- The centre of a passive rocker on a sand rover: it joins the pivot shaft to two arms, one toward each wheel.
- Datum: pivot axis and the outer face; x along the rover, y up.
- Inner side: shaft flange of 30 diameter with a 12 spigot and six M4 threads on a 22 circle. The screws come from outside.
- Outer face: two arms, 20 high, centred on y = -24. Each has M4 screws at 60 and 170 from the pivot and starts at 50.
- Inner face: a camera hanger, 12 square, with M4 screws at x = 21, y = -19 and -32.
- Worst load from one arm: 133 N upward at 300 from the pivot and 26 outboard of the outer face, plus the wheel's pull: 94 N at the same place, along the rover or across it, and its 26 N m moment, which can bend or twist the arm.
- Dry sand and dust; four a year.

The pivot lies 24 mm above the arms, so the plate becomes an inverted T: a 360 x 30 mm bar for the arms and a 60 mm wide head for the shaft.

It is milled from 10 mm 6061 bar and anodised black. Next to the head the bar works alone, before the arm begins to help. There 133 N x 0.265 m + 26 N m = 61 N m gives about 41 MPa in a 10 x 30 mm section, far below the alloy's yield near 240 MPa. The pull along the rover, 31 mm outboard of the bar's middle, adds about 6 MPa. Twisting with 26 N m + 133 N x 0.031 m = 30 N m gives about 38 MPa. The wheel then stands across, and its pull also bends the bar the thin way: 94 N x 0.265 m = 25 N m gives about 50 MPa, to which the 133 N adds 23 MPa at the edges. All three together come to an equivalent stress just under 100 MPa, still well below yield.

The inner corners under the head have a 5 mm radius, which a plain end mill leaves and which eases the stress. The 12 mm bore centres the plate on the shaft's spigot, with a lead-in on that side. All M4 threads go right through, so they are easy to tap and to clean of sand.

The part in build123d (millimetres):

```python
"""Rocker plate. An inverted T about the pivot; z = 0 is the outer face."""

import math
from build123d import *

BEAM_Z = 276
PIVOT_Z = 300
CLEAR = {2: 2.4, 2.5: 2.9, 3: 3.4, 4: 4.5, 5: 5.5, 6: 6.6}
LEAD = 0.5  # lead-in chamfer
ROW_START = 60
ROW_PITCH = 10
ROW_HOLES = 12
ROW_ENDS = (ROW_START, ROW_START + ROW_PITCH * (ROW_HOLES - 1))
ROCKER_L, ROCKER_H, ROCKER_T, ROCKER_HEAD_W, ROCKER_HEAD_H, ROCKER_R = 360, 30, 10, 60, 24, 5
PIVOT_PCD = 22
PIVOT_SCREWS = 6
PIVOT_PILOT_D = 12
HANGER_Y = 21
HANGER_TOP_SCREWS = (268, 281)
HIGH = (Align.CENTER, Align.CENTER, Align.MAX)
UP = (0, 0, 1)
DOWN = (0, 0, -1)


def facing(at, normal, x_dir=None):
    """A place on a face: z points out of the material."""
    return Location(Plane(origin=at, z_dir=normal, x_dir=x_dir))


def circle(pcd, count, z=0, start=0):
    """The points of a bolt circle."""
    turns = [math.radians(start + 360 * i / count) for i in range(count)]
    return [(pcd / 2 * math.cos(a), pcd / 2 * math.sin(a), z) for a in turns]


def drill(points, normal, d, depth):
    with Locations(*[facing(p, normal) for p in points]):
        Cylinder(d / 2, depth, align=HIGH, mode=Mode.SUBTRACT)


def lead_in(at, normal, d):
    with Locations(facing(at, normal)):
        Cone(d / 2 - LEAD, d / 2 + LEAD, 2 * LEAD, align=HIGH, mode=Mode.SUBTRACT)


ROCKER_TAPS = [(s * y, BEAM_Z - PIVOT_Z, 0) for s in (-1, 1) for y in ROW_ENDS] + [(HANGER_Y, z - PIVOT_Z, 0) for z in HANGER_TOP_SCREWS]

with BuildPart() as plate:
    with BuildSketch() as outline:
        with Locations((0, BEAM_Z - PIVOT_Z)):
            Rectangle(ROCKER_L, ROCKER_H)
        Rectangle(ROCKER_HEAD_W, 2 * ROCKER_HEAD_H)
        fillet([v for v in outline.vertices() if abs(v.X) < ROCKER_HEAD_W and v.Y < 0], ROCKER_R)
        fillet([v for v in outline.vertices() if abs(v.X) > ROCKER_HEAD_W or v.Y > 0], 2)
    extrude(amount=-ROCKER_T)
    Hole(PIVOT_PILOT_D / 2)
    lead_in((0, 0, -ROCKER_T), DOWN, PIVOT_PILOT_D)
    drill(circle(PIVOT_PCD, PIVOT_SCREWS), UP, CLEAR[4], ROCKER_T)
    drill(ROCKER_TAPS, UP, 4, ROCKER_T)

result = plate.part
```
